- A link between a crank pin and a rim hinge in a hand-rolled desk model. Centres: 80.1 mm, on which the whole mechanism depends.
- Crank pin (datum): 6.8 mm in diameter, with thrust flanges 8 mm across and 3.4 mm apart. It turns without end.
- Rim hinge: a 3 mm dowel, on which the link rocks through about 50°. Rings of 5.5 mm beside it roll on the table; the link must not stand out beyond them.
- Crank webs 3 mm thick pass on both sides, their faces 4.0 mm apart. The crankshaft leans, so the link rubs on them and can meet a web's edge 0.4 mm out of line. It mustn't catch.
- Round the crank pin, anything beyond a 7.1 mm radius hits the rim.
- Load: about 10 N along its length.
- It should weigh about a gram. 120 a year.

At a gram apiece, 3 mm plywood is the natural sheet, and it leaves 0.4 mm of side play between the flanges. Both eyes are laser-cut in one set-up, because their 80.1 mm matters more than any other size.

The large eye is 7 mm and the small one 3.2 mm, each with 0.2 mm of running play. A 9.4 mm boss leaves 1.2 mm of wood round the large eye. The shank is 5.4 mm wide and ends in a plain round, which stays 0.05 mm inside the rings; with the play taken up it can still brush the table. As a strut of 6 GPa plywood it buckles at about 100 N, ten times the load. A 4 mm fillet blends boss and shank.

A square edge would catch on the webs. I bevel both faces all round, 0.7 mm wide at 30°, on the router. Each bevel is 0.4 mm deep, so the link rides up over an edge that stands out by that much.

The part in CadQuery (millimetres):

```python
"""Spoke. The large eye runs on two journals, the small one on a dowel."""

import math

import cadquery as cq

SPOKE = 80.1                    # hinge to crank pin; the rim closes within 0.03 in every pose, and the eyes' play takes that up
SHEET = 3
DOWEL_D = 3
RUN_FIT = 0.2                   # on the diameter of a dowel or a journal
EYE_HOLE = DOWEL_D + RUN_FIT
SPOKE_WIDE = 5.4
BOSS_D = 9.4
NECK_R = 4
BEVEL = 0.7                     # round both faces of spokes and webs, so that a spoke rides up a web's far boss
BEVEL_ANGLE = 30                # to the face: two bevels take a step of 0.8, twice what the play allows
JOURNAL_BORE = 7


def bossed_bar(long, wide):
    """The outline of a round-ended bar along x, with a boss blended into its end at the origin."""
    boss_r = BOSS_D / 2
    neck_y = wide / 2 + NECK_R
    neck_x = math.sqrt((boss_r + NECK_R) ** 2 - neck_y ** 2)
    # where the neck's arc meets the boss
    k = boss_r / (boss_r + NECK_R)
    x, y = k * neck_x, k * neck_y
    return (
        cq.Workplane("XY")
        .moveTo(neck_x, -wide / 2)
        .lineTo(long, -wide / 2)
        .threePointArc((long + wide / 2, 0), (long, wide / 2))
        .lineTo(neck_x, wide / 2)
        .tangentArcPoint((x, y), relative=False)
        .threePointArc((-boss_r, 0), (x, -y))
        .tangentArcPoint((neck_x, -wide / 2), relative=False)
        .close()
    )


bevel_deep = BEVEL * math.tan(math.radians(BEVEL_ANGLE))

spoke = (
    bossed_bar(SPOKE, SPOKE_WIDE)
    .extrude(SHEET)
    .faces("|Z")
    .edges()
    .chamfer(bevel_deep, BEVEL)
    .faces(">Z")
    .workplane(origin=(0, 0, 0))
    .hole(JOURNAL_BORE)
    .pushPoints([(SPOKE, 0)])
    .hole(EYE_HOLE)
)

result = spoke
```
